100,000 a year are needed of this plate, which hangs the rear end of a toy engine's cylinder bank on a fixed boss so that the bank can swing 45 degrees. Datum: the boss's axis at the bank's rear face; x rearward, z along the bores.

1. The boss is 8.0 mm across, with its full diameter from x = 0.55 mm to a thrust face at x = 4.2.
2. The other bank's plate turns on the same boss. Its eye is 11.2 mm across and takes x = 2.1 to 4.1.
3. The bank ends in a 2.8 mm square tenon, 1.8 mm long, centred at z = 14.6. A child presses the two together for good.
4. The gearbox wall is at x = 4.9.
5. On the inner side a beam lies 7.07 mm from the bore plane. From z = 12.2 its side leans 45 degrees away from the bores, and there the plate must stop the bank at the upper end of its swing. At the lower end the bank's outer side comes down on a 3.2 mm rod, whose axis is then 8.6 mm from the bore plane at z = 14.4.
6. The bank is swung with up to 8 N by hand.

Two plates share one short boss, so each eye gets half of the 4.1 mm. This one takes the 2.0 mm next to the bank. Behind it the plate is cut away to 11.6 mm diameter, which leaves the other eye 0.1 mm in length and at least 0.2 all round.

The hole is 8.1 mm at the bank and widens to 8.13, and the ring round it is 1.55 mm wide there and 1.52 at its other end. After the boss's lead-in about 1.45 mm of the eye is left to bear, its front edge first. That is short, but 8 N on it is little, and the front of the bank has its own hinge.

I mould it in ABS along the boss's axis, without slides. Walls without draft would drag in the mould, so each wall along the pull leans 0.5 degree, which moves it by 0.04 mm at most over the 4.1 mm. The outside has its full size at the bank, and there it stops on the beam. The holes widen rearward, so that none is tighter than its fit. The foot is the full 4.1 mm thick, where the eyes need it and where it meets the thrust face. Above z = 9.5 a 2.6 mm plate is enough. The tenon's hole goes right through that plate. Four ribs in it leave 2.6 mm at the bank, and 2.63 at the tenon's end, for the 2.8 mm tenon and crush as it goes in, so no glue is needed.

The model, in CadQuery:

```python
"""Near rear end plate."""

import math
import cadquery as cq

DRAFT = 1.0
PLAY = 0.2  # running fits
SLIP = 0.1  # pivots and slides that a hand sets
GRIP = 0.2  # a peg crushes the ribs in its hole: 0.1 to 0.3 within the mouldings' scatter, while the hole's wall stays clear of it
TENON_RIB = 0.7
BEAM_HALF = 3.6
BANK_ANGLE = 45
BANK_HALF_W = 7.0
BANK_TOP = 21.8
TENON_W, TENON_H, TENON_Z = 2.8, 2.8, 13.2
REAR_EYE_D, REAR_PIVOT_D, END_PLATE_T = 11.2, 8.0, 4.1
REAR_EYE_SEAM = END_PLATE_T / 2  # between the eyes of the two banks


def sin(degrees):
    return math.sin(math.radians(degrees))


def across(at=0.0):
    """The workplane square to the x axis. Its coordinates are (y, z)."""
    return cq.Workplane("YZ", origin=(at, 0, 0))


body = 2.6
lug, seam = BEAM_HALF / sin(BANK_ANGLE), REAR_EYE_SEAM - 0.05
lower = [(-BANK_HALF_W, 0.3), (0, 0.3), (BANK_HALF_W, BANK_HALF_W + 0.3)]

# the plate is three convex prisms, so that their draft keeps the corners beside the lug sharp
bank = [
    *lower[:2],
    (BANK_HALF_W + 0.15 / (BANK_TOP - 12.6 - lug), 10.2 + lug),  # the upper flank runs on into the lug
    (BANK_HALF_W - 0.15, BANK_TOP - 1.4),
    (BANK_HALF_W - 1.1, BANK_TOP),
    (1.2 - BANK_HALF_W, BANK_TOP),
    (0.15 - BANK_HALF_W, BANK_TOP - 1.6),
]
foot = [*lower, (BANK_HALF_W, 9.1 + lug)]
point = [(9.1, 9.1 + lug), (4.9, 13.3 + lug), (4.9, 4.9 + lug)]
plate = across().polyline(bank).close().extrude(END_PLATE_T, taper=DRAFT / 2)
for points in (foot, point):
    plate = plate.union(across().polyline(points).close().extrude(END_PLATE_T, taper=DRAFT / 2))

# only the foot keeps the full thickness
plate = plate.cut(
    across(END_PLATE_T)
    .center(0, (9.5 + BANK_TOP + 1) / 2)
    .rect(20, BANK_TOP + 1 - 9.5)
    .extrude(body - END_PLATE_T, taper=DRAFT / 2)
)

# bulge at the top
bulge = (
    cq.Workplane("XY", origin=(0, 0, BANK_TOP - 4.2))
    .center(body - 3.3, 0)
    .circle(5.3)
    .extrude(4.0)
    .cut(cq.Workplane("XY").box(10 + body - 0.5, 12, BANK_TOP + 1, centered=(False, True, False)).translate((-10, 0, 0)))
    .intersect(across().center(0, BANK_TOP - 2.2).rect(12, 4.0).extrude(body + 3, taper=DRAFT / 2))  # gives its flat ends their draft
)
plate = plate.union(bulge)

# the draft widens the other eye's room and the boss's hole from their fitted sizes
plate = (
    plate.cut(across(seam).circle(REAR_EYE_D / 2 + PLAY).extrude(END_PLATE_T, taper=-DRAFT / 2))
    .union(across().circle(REAR_EYE_D / 2).extrude(seam, taper=DRAFT / 2))
    .cut(across().circle((REAR_PIVOT_D + SLIP) / 2).extrude(END_PLATE_T + 1, taper=-DRAFT / 2))
)

# mortise: its four ribs give way to the tenon; a through hole widens rearward
spread = 2 * body * math.tan(math.radians(DRAFT / 2))
mortise = across(body).center(0, TENON_Z + TENON_H / 2)
core = mortise.rect(TENON_W - GRIP + spread, TENON_H - GRIP + spread).extrude(-body - 1, taper=DRAFT / 2)
corners = (
    across(body)
    .center(0, TENON_Z + TENON_H / 2)
    .rarray((TENON_W + SLIP + TENON_RIB) / 2, (TENON_H + SLIP + TENON_RIB) / 2, 2, 2)
    .rect((TENON_W + SLIP - TENON_RIB) / 2 + spread, (TENON_H + SLIP - TENON_RIB) / 2 + spread)
    .extrude(-body - 1, taper=DRAFT / 2)
)
plate = plate.cut(core).cut(corners)

result = plate
```
